The folding arm of a small quadcopter is held open by a sprung follower on a cam round its pivot. Design the follower. Distances are from the pivot's axis along the arm, heights from the cam's foot, in mm.

- Cam: radius 5.85 and 4.4 high. Its notch for the open arm has one flank only, at 36° to the tangent, whose line meets the arm's centre line at 3.28; the other side is cut away.
- Fully seated, the follower's tip is at 3.75, so it lifts by 2.1 to pass the cam.
- Guide in the arm: 6.66 wide between stop faces at 7.4 and 18.0, with a throat 4.26 wide towards the cam; both widths are at its open underside and lose 0.1 up to the roof. The roof is at height 4.5 and, beyond 9.6, there is a floor at 0.
- Spring: 4.2 across, bearing at 8.9 when seated; 13 N there, 19 N on the crest.
- It must hold the arm on its stop with about 0.05 N·m, and must not fall out while the arm is off its pivot.
- Greased, used by hand, 400,000 a year.

A round nose of 2 mm radius fits the notch: with its centre at 5.75 mm it touches the flank and its tip is at 3.75 mm. The holding torque is then 13 N x tan 36° x 5.75 mm = 54 N·mm before friction.

Acetal slides well on a greased plastic cam and keeps its shape under a steady spring. It is injection moulded, drafted from top to bottom.

Behind the nose the body widens to 6.4 mm. Its shoulders can't pass the throat, so the follower stays in a loose arm. A nose pushed sideways by the cam wants to tilt, so I give the body two legs, 1 mm thick, that run back beside the spring. That makes the guided length 7.8 mm without making the arm longer. The legs' ends at 15.5 mm also meet the rear stop after 2.5 mm, just beyond the lift that is needed.

A 1.6 mm hole cores out the thick nose against sinks.

CAD program (build123d, mm):

```python
"""Detent plunger. x runs out along the arm from the pivot's axis; the cam's foot is at z = 25.3."""

import math
from functools import cache
from build123d import *

WALL = 1.2
DRAFT = 1.0
RIB_DRAFT = 0.5
GAP = 0.1
CAM_TOP = 29.7
PLUNGER_X = 5.75
PLUNGER_R = 2
PLUNGER_HALF = 3.2
PLUNGER_SHOULDER = 7.7
PLUNGER_END = 15.5
SPRING_X = 8.9
SPRING_D = 4.2
SPLIT_Z = 25.3


def slope(angle):
    return math.tan(math.radians(angle))


def rect(x0, x1, y0, y1):
    (x0, x1), (y0, y1) = sorted((x0, x1)), sorted((y0, y1))
    return [(x0, y0), (x1, y0), (x1, y1), (x0, y1)]


def inset(points, by):
    """An anticlockwise outline with its edges moved in; by: one size, or one for the edge that ends at each point."""
    by = by if isinstance(by, (list, tuple)) else [by] * len(points)
    lines = []
    for (ax, ay), (bx, b_y), d in zip([points[-1], *points], points, by):
        length = math.hypot(bx - ax, b_y - ay)
        nx, ny = (ay - b_y) / length, (bx - ax) / length
        lines.append((nx, ny, nx * ax + ny * ay + d))
    return [((c * e - b * f) / (a * e - b * d), (a * f - c * d) / (a * e - b * d)) for (a, b, c), (d, e, f) in zip(lines, [*lines[1:], lines[0]])]


def stack(levels):
    """A solid with flat facets through outlines at several heights: (z, points)."""
    rings = [[Vector(x, y, z) for x, y in points] for z, points in sorted(levels)]
    sides = [[a[k - 1], a[k], b[k], b[k - 1]] for a, b in zip(rings, rings[1:]) for k in range(len(a))]
    return Solid(Shell([Face(Wire.make_polygon(ring)) for ring in (rings[0][::-1], *sides, rings[-1])])).clean()


def prism(points, z0, z1, draft=DRAFT):
    """The outline at z0, drawn to z1 and narrowing by the draft."""
    return stack([(z0, points), (z1, inset(points, abs(z1 - z0) * slope(draft)))])


def pin(x, y, z0, z1, d, draft=RIB_DRAFT):
    """A round boss or core pin, d across at z0 and narrowing towards z1."""
    base, length = Plane((x, y, z0), x_dir=(1, 0, 0), z_dir=(0, 0, z1 - z0)), abs(z1 - z0)
    return Solid.make_cone(d / 2, d / 2 - length * slope(draft), length, base) if draft else Solid.make_cylinder(d / 2, length, base)


def turned(points):
    """A solid of revolution about z from (radius, z) points."""
    with BuildPart() as part:
        with BuildSketch(Plane.XZ):
            Polygon(*points, align=None)
        revolve(axis=Axis.Z)
    return part.part


@cache
def make_detent_plunger():
    """A round nose, two shoulders that keep it in the arm, and two legs beside the spring."""
    bottom, lead = SPLIT_Z + GAP, 0.5
    with BuildPart() as plunger:
        add(Pos(PLUNGER_X, 0) * turned([(0, bottom), (PLUNGER_R - lead, bottom), (PLUNGER_R, bottom + lead), (PLUNGER_R + 0.035, CAM_TOP), (0, CAM_TOP)]))
        add(prism(rect(PLUNGER_X, SPRING_X - 0.5, -PLUNGER_R - 0.035, PLUNGER_R + 0.035), CAM_TOP, bottom, RIB_DRAFT))
        add(prism(rect(PLUNGER_SHOULDER, PLUNGER_END, -PLUNGER_HALF, PLUNGER_HALF), CAM_TOP, bottom, RIB_DRAFT))
        add(prism(rect(SPRING_X, PLUNGER_END + 1, -SPRING_D / 2 - GAP, SPRING_D / 2 + GAP), CAM_TOP, bottom, -RIB_DRAFT), mode=Mode.SUBTRACT)
        add(pin(PLUNGER_X + 0.6, 0, CAM_TOP, bottom + WALL, 1.6, DRAFT), mode=Mode.SUBTRACT)
    return plunger.part


result = make_detent_plunger()
```
